Each corner of a mobile robot holds two depth cameras that look out sideways, left and right, through windows in a plastic pod. Each needs a holder on the steel wall behind. Datum: the wall's face and the pod's upright centre plane, at the camera's mid height, mm.
- Camera: 90 high, 25 wide, 25 deep, 75 g. Its back stands 55 from the centre plane, its middle 92 out from the wall. Two M3 threads, 45 apart, one above the other; its cable leaves between them.
- Wall: M5 threads 28 from the centre plane, at ±22 in height.
- A slot for plugs takes the wall up to 12 either side of the centre plane.
- The picture must not shake while driving.
- One part for left and right. 1,200 a year.

At 1,200 a year a single angle with one bend is the quickest part to make. It is symmetrical about the camera's mid height, so turned over it serves the other side.

The foot, 38 mm long, starts 17 mm from the centre plane, which keeps it 5 clear of the plug slot. The arm reaches 103 mm out from the wall. A 12 mm hole between the camera's screws lets its cable through.

Shake sets the section. In 3 mm 5052, 70 mm high, the arm's stiffness at the camera is 3 x 70,000 x 157 / 89³ = 47 N/mm. With about 90 g moving, that gives some 115 Hz if the foot is rigid, well above the jolts of floor joints. The bare aluminium needs no coating behind the pod.

CAD program (build123d, mm):

```python
"""Camera bracket. An angle about the camera's mid height, z = 0. x runs out from the wall, whose face is at x = -77.8; y = 0 is the pod's centre plane."""

import math
from build123d import *

SIDES = (1, -1)  # above, below mid height
ROOT2 = math.sqrt(2)
CLEAR = {3: 3.4, 4: 4.5, 5: 5.5, 6: 6.6, 8: 9, 10: 11, 12: 13.5, 16: 17}  # ISO 273 clearance holes
COVER_T = 3
WINDOW_U = 14
CAMERA_PITCH = 45
CAMERA_V = 55
BRACKET_T, BRACKET_H, BRACKET_FOOT, BRACKET_SCREW = 3, 70, 17, (28, 22)
CHAMFER = 104
WALL_U = -(CHAMFER + 2 * COVER_T) / ROOT2


def outline(points, plane=Plane.XY):
    """A closed outline; a third number rounds that corner."""
    with BuildSketch(plane) as sketch:
        Polygon(*[p[:2] for p in points], align=None)
        for x, y, radius in (p for p in points if len(p) == 3):
            fillet(sketch.vertices().sort_by_distance((x, y, 0))[0], radius)
    return sketch.sketch


def bent(points, thickness, radius, plane=Plane.XY):
    """The section of a sheet that lies to the left of the points, bent to that inside radius."""
    path = [Vector(p) for p in points]
    ways = [(b - a).normalized() for a, b in zip(path, path[1:])]
    near, far = [], []
    for point, a, b in zip(path, ways[:1] + ways, ways + ways[-1:]):
        behind = point + Vector(-a.Y - b.Y, a.X + b.X) * (thickness / (1 + a.dot(b)))
        turn = a.cross(b).Z
        radii = [(), ()] if abs(turn) < 1e-6 else [(radius + thickness,), (radius,)][::1 if turn > 0 else -1]
        near.append((point.X, point.Y, *radii[0]))
        far.append((behind.X, behind.Y, *radii[1]))
    return outline(near + far[::-1], plane)


def holes(points, d, depth=None, plane=Plane.XY):
    with Locations(*[plane.location * Pos(*p) for p in points]):
        Hole(d / 2, depth)


with BuildPart() as part:
    extrude(bent([(WINDOW_U + 11, CAMERA_V), (WALL_U, CAMERA_V), (WALL_U, BRACKET_FOOT)], BRACKET_T, BRACKET_T + 1), BRACKET_H / 2, both=True)
    holes([(BRACKET_SCREW[0], s * BRACKET_SCREW[1]) for s in SIDES], CLEAR[5], plane=Plane.YZ)
    holes([(WINDOW_U, s * CAMERA_PITCH / 2) for s in SIDES], CLEAR[3], plane=Plane.XZ)
    holes([(WINDOW_U, 0)], 12, plane=Plane.XZ)

result = part.part
```
